Please design the flexible cup that joins a vacuum gripper to the goods it lifts. Take the gripper's flat shoulder, 17 mm across, as datum. Below it on the centre line come a stem 11.8 mm in diameter and 2.3 mm long, then a 13.5 mm barb. The cup seals and holds on these alone and is changed by hand.

The goods are smooth, dry and airtight. The cup may touch them within a 46 mm circle and reach at most 40 mm below the datum when free. It must shorten by 12 mm under no more than 5 N, follow a 10° slope when half pressed, and spring back when vented. Supply is 60 kPa of vacuum; the load is 19 N along the centre line. Keep at least 7 mm clear for air.

Use is indoors at room temperature. We need 10,000 a year. Tools are fed from above, and nobody can assemble inserts.

The same wall has to fold under 5 N and stay round under vacuum, so the compound comes first: plasticised PVC of 50 Shore A, a soft vinyl classed here as TPE, injection moulded in one piece round a core.

- **Folds:** three, 34 mm across at 8.2 mm pitch, give the stroke within a free height of 33 mm. The wall is 1.25 mm, also at the roots, where it hinges.
- **Throats:** 19.7 mm across at the narrowest. At 60 kPa the vacuum carries 305 mm² × 0.06 = 18.3 N across each of these, nearly the whole load; the wall there carries the rest in tension.
- **Lip:** 41 mm across, thinning to 0.6 mm so that its edge follows the goods. Its underside is a plain cone without a seam.
- **Neck:** an 11 mm bore, 2.3 mm long, stretches 7% over the stem. The barb catches under the step into a 14 mm recess.
- **Gate:** on the neck's outer edge, fed from above into the thickest wall. Its stub ends level with the seat.

Payload, closing force and grip on the barb need testing on samples.

CAD program (CadQuery, mm):

```python
"""Cup. Z runs up from the lip's edge at 0; the gripper's shoulder, the brief's datum, is at Z = 33."""

import math
import cadquery as cq

HEIGHT = 33  # free height, from the lip to the seat on top of the neck
LIP_D = 41
LIP_EDGE = 0.6  # the lip thins outward from the full wall to this; an edge of 0.5 would not fill
FOLDS = 3
FOLD_D = 34
FOLD_PITCH = 8.2
LOW_RIM_Z = 7
FLANK_ANGLE = 30  # of the folds and the shoulder, from the level
WALL = 1.25  # keeps the soft folds round under vacuum while they lift the payload
RIM_R = 0.6
CREASE_R = 0.6  # in the hollow of each rim and root
NECK_D = 17
NECK_FOOT_D = 18.2
NECK_EDGE_R = 0.8
NECK_BLEND_R = 0.8
BORE_D = 11
BORE_LENGTH = 2.3
LEAD_IN_R = 0.3
RECESS_D = 14  # the barb catches under the step into this recess
SEAM_W = 0.2
SEAM_HEIGHT = 0.05
GATE_D = 1.5
GATE_X = 8.1  # its stub lies on the side of the neck, but is fed from above and trimmed level with the seat
SLOPE = math.tan(math.radians(FLANK_ANGLE))
SINE = math.sin(math.radians(FLANK_ANGLE))
WALL_ACROSS = WALL / SINE
RIM_X = FOLD_D / 2 - RIM_R + RIM_R / SINE
ROOT_X = RIM_X - FOLD_PITCH / 2 / SLOPE
RIM_ZS = [LOW_RIM_Z + fold * FOLD_PITCH for fold in range(FOLDS)]
ROOT_ZS = [z - FOLD_PITCH / 2 for z in RIM_ZS]
NECK_FOOT_Z = RIM_ZS[-1] + (RIM_X - NECK_FOOT_D / 2) * SLOPE
RECESS_Z = RIM_ZS[-1] + (RIM_X - WALL_ACROSS - RECESS_D / 2) * SLOPE
STEP_Z = HEIGHT - BORE_LENGTH
THROAT_R = CREASE_R + WALL


def round_corners(sketch, points, radius):
    """Fillet the sketch's vertices at these (radius, height) points."""
    for x, z in points:
        sketch.reset().vertices(cq.NearestToPointSelector((x, z, 0))).fillet(radius)
    sketch.reset()


def outer_wall():
    """Corners of the outside, from the lowest root up to the top rim."""
    return [point for root, rim in zip(ROOT_ZS, RIM_ZS) for point in ((ROOT_X, root), (RIM_X, rim))]


def lip_throat():
    """Inside corner of the lowest root. The lip's underside is tangent to an arc about the crease's centre, so the root keeps the full wall."""
    root_z, edge_x = ROOT_ZS[0], LIP_D / 2
    flank = math.radians(FLANK_ANGLE)
    back = math.atan2(root_z - LIP_EDGE, edge_x - ROOT_X)  # slope of the lip's back
    reach = CREASE_R / math.sin((flank + back) / 2)
    # from the edge to the crease's centre
    span_x = ROOT_X + reach * math.cos((flank - back) / 2) - edge_x
    span_z = root_z + reach * math.sin((flank - back) / 2)
    underside = math.tan(math.atan2(span_z, span_x) + math.asin(THROAT_R / math.hypot(span_x, span_z)))
    x = (root_z - SLOPE * (ROOT_X - WALL_ACROSS) + underside * edge_x) / (underside - SLOPE)
    return x, underside * (x - edge_x)


def skin_section():
    """Half section of all that the outside encloses: lip, folds, shoulder and neck."""
    folds = outer_wall()
    lip_top, neck_foot, neck_top = (LIP_D / 2, LIP_EDGE), (NECK_FOOT_D / 2, NECK_FOOT_Z), (NECK_D / 2, HEIGHT)
    skin = cq.Sketch().polygon(
        [(0, 0), (LIP_D / 2, 0), lip_top, *folds, neck_foot, neck_top, (0, HEIGHT), (0, 0)]
    )
    round_corners(skin, [lip_top], LIP_EDGE / 2)
    round_corners(skin, folds[0::2], CREASE_R)  # roots
    round_corners(skin, folds[1::2], RIM_R)  # rims
    round_corners(skin, [neck_foot], NECK_BLEND_R)
    round_corners(skin, [neck_top], NECK_EDGE_R)
    return skin


def airway_section():
    """Half section of the air way: the lip's sealing cone, three chambers, the barb's recess and the bore."""
    folds = [(x - WALL_ACROSS, z) for x, z in outer_wall()]
    folds[0] = lip_throat()
    recess = [(RECESS_D / 2, RECESS_Z), (RECESS_D / 2, STEP_Z)]
    mouth = (BORE_D / 2, HEIGHT)
    airway = cq.Sketch().polygon(
        [(0, 0), (LIP_D / 2, 0), *folds, *recess, (BORE_D / 2, STEP_Z), mouth, (0, HEIGHT), (0, 0)]
    )
    round_corners(airway, folds[0::2], THROAT_R)  # throats
    round_corners(airway, folds[1::2] + recess, CREASE_R)
    return airway


def seam_ridge():
    """The seam on both sides; it keeps off the lip's edge and the seat, which seal."""
    outline = skin_section().wires().val().offset2D(SEAM_HEIGHT)[0]
    span = (
        cq.Workplane("XZ", origin=(BORE_D / 2, 0, LIP_EDGE))
        .rect(LIP_D, HEIGHT - NECK_EDGE_R - LIP_EDGE, centered=False)
        .extrude(SEAM_W, both=True)
    )
    return (
        cq.Workplane("XZ")
        .placeSketch(cq.Sketch().face(outline))
        .extrude(SEAM_W / 2, both=True)
        .intersect(span)
        .mirror("YZ", union=True)
    )


def outside():
    """The cup as a solid, before the air way is taken out."""
    # Stub of the gate; it runs out in the neck's taper
    gate = (
        cq.Workplane("XY", origin=(GATE_X, 0, NECK_FOOT_Z))
        .circle(GATE_D / 2)
        .extrude(HEIGHT - NECK_FOOT_Z)
    )
    return cq.Workplane("XZ").placeSketch(skin_section()).revolve().union(seam_ridge()).union(gate)


# Air way, open from the lip to the neck
airway = cq.Workplane("XZ").placeSketch(airway_section()).revolve()
cup = outside().cut(airway)

# Lead-in for the barb
seat = cup.faces(">Z").val()
result = cup.newObject(seat.innerWires()[0].Edges()).fillet(LEAD_IN_R)
```
